- Purpose: cushion a touch display against the bezel in front of it, and keep dust and splashes out round the window.
- Datum: the middle of the window; all sizes are centred on it.
- Bezel window: 164 x 124 mm. Round it, a flat seat reaches out to 176 x 136 mm.
- Display: glass front, 183 x 141 mm, held 1.0 mm behind the seat by a bracket. It lies in a pocket of 183.4 x 141.4 mm in the bezel.
- The part goes into the bezel from behind, before the display, and must not show through the window.
- Fingers tap the glass with about 1 N.
- One per instrument, 4,000 a year.

Glass against a moulded seat would touch at a few high spots, so a soft frame goes between them. Foam 1.5 mm thick is squeezed to 1.0 mm, a third, which takes up unevenness in the seat and still lets the display lie firm under a finger.

The outline is 183 x 141 mm, the same as the display. It drops into the pocket with 0.2 mm a side and so centres itself, with no jig. The inside is 166 x 126 mm, 1 mm back from the window's edge all round, which keeps it out of sight. That leaves a band 5 mm wide in contact with the seat.

The foam is self-adhesive, so it stays in the bezel while the display is laid in. It is a flat ring of one thickness, cut with a steel-rule die.

The model, in CadQuery:

```python
"""Display gasket."""

import cadquery as cq

WINDOW = (164, 124)
DISPLAY = (183, 141, 7)
DISPLAY_FOAM = 1.5


def pad(size, height, r):
    """A block (width, length) with rounded corners, standing on the XY plane."""
    return (
        cq.Workplane("XY")
        .rect(*size)
        .extrude(height)
        .edges("|Z")
        .fillet(r)
    )


def grown(size, by):
    return tuple(s + 2 * by for s in size[:2])


result = pad(DISPLAY[:2], DISPLAY_FOAM, r=1).cut(pad(grown(WINDOW, 1), DISPLAY_FOAM, r=1))
```
